The load deck of a small tracked carrier lifts off for service. Its tail is bolted; its front edge needs two catches that hold it down without tools, 110 mm either side of the centreline.

Take the deck's flat steel underside as height 0 and the rear face of the hull's front cross tube as x = 0, forward positive. The tube is 40 mm square: it runs from x = 0 to 40, and its underside lies at −44. To come off, the deck slides back 20 mm and then lifts straight up. With the deck in place, keep the catch above −75 and no further back than x = −50, because electric units lie there.

With the full 4.9 kN payload at the deck's very tail, 54 mm behind its last support, the front lifts with 0.33 kN, so 0.17 kN a catch. It sees wet and some salt. We need 60 a year.

A flat hook does this without moving parts. I cut it by laser from 6 mm mild steel, weld its 36 mm top edge under the deck and coat it with the deck.

The upright passes 5 mm behind the tube. The toe reaches 16 mm under it, so the 20 mm slide frees it with 4 mm to spare. The toe's top lies 1.5 mm below the tube, so the deck's front can lift by about 1.5 mm before the toes hold it. Its last 6 mm slope down by 4 mm, to lead it under when the deck is slid home. A closer fit would allow less lift, but a 40 mm tube may be 0.5 mm oversize and the paint on tube and toe adds about 0.15 mm: with a gap of 0.2 mm the toe could foul the tube by 0.45 mm and stop the deck short. The 1.5 mm leaves 0.85 mm for errors in welding.

The toe is 17 mm deep. With the force at the end of its flat, 15 mm out, it bends by 0.17 kN × 15 mm = 2.6 N m, and 2.6 N m / 289 mm³ = 9 MPa. So strength doesn't set the size; a firm weld and rough handling do. A 3 mm radius eases the inner corner. The lowest point is at −62.5 and the rearmost at −41, inside the room given.

The part in build123d (millimetres):

```python
"""Deck hook. Reaches under the front cross tube; the deck slides back to come off.

Drawn in side view, x forward and y up, with the tube's rear face at x = 393 and the deck's underside at y = 545.
"""

from build123d import *

PANEL_T = 2
ROOF_Z = 541
DECK_PAD_T = 2
FRAME = 40
CROSS_X = (-446, 413)
LUG_T = 6


def outline(points):
    """In a sketch: the face inside these corners."""
    points = [Vector(p) for p in points]
    area = sum(a.X * b.Y - a.Y * b.X for a, b in zip(points, points[1:] + points[:1]))
    Polygon(*[(p.X, p.Y) for p in (points if area > 0 else points[::-1])], align=None)


def corners_at(sketch, *points):
    return [sketch.vertices().sort_by_distance(Vector(p))[0] for p in points]


ROOF_TOP = ROOF_Z + PANEL_T
OPENING_X = (CROSS_X[0] + FRAME / 2, CROSS_X[1] - FRAME / 2)
DECK_Z = ROOF_TOP + DECK_PAD_T

back, under = OPENING_X[1] - 5, ROOF_Z - FRAME - 1.5  # the toe clears an oversize tube and the paint
with BuildPart() as hook:
    with BuildSketch() as plate:
        outline([(back - 36, DECK_Z), (back, DECK_Z), (back, under), (back + 15, under), (back + 21, under - 4), (back + 21, under - 17), (back - 20, under - 17)])
        fillet(corners_at(plate, (back, under)), 3)
    extrude(amount=LUG_T / 2, both=True)

result = hook.part
```
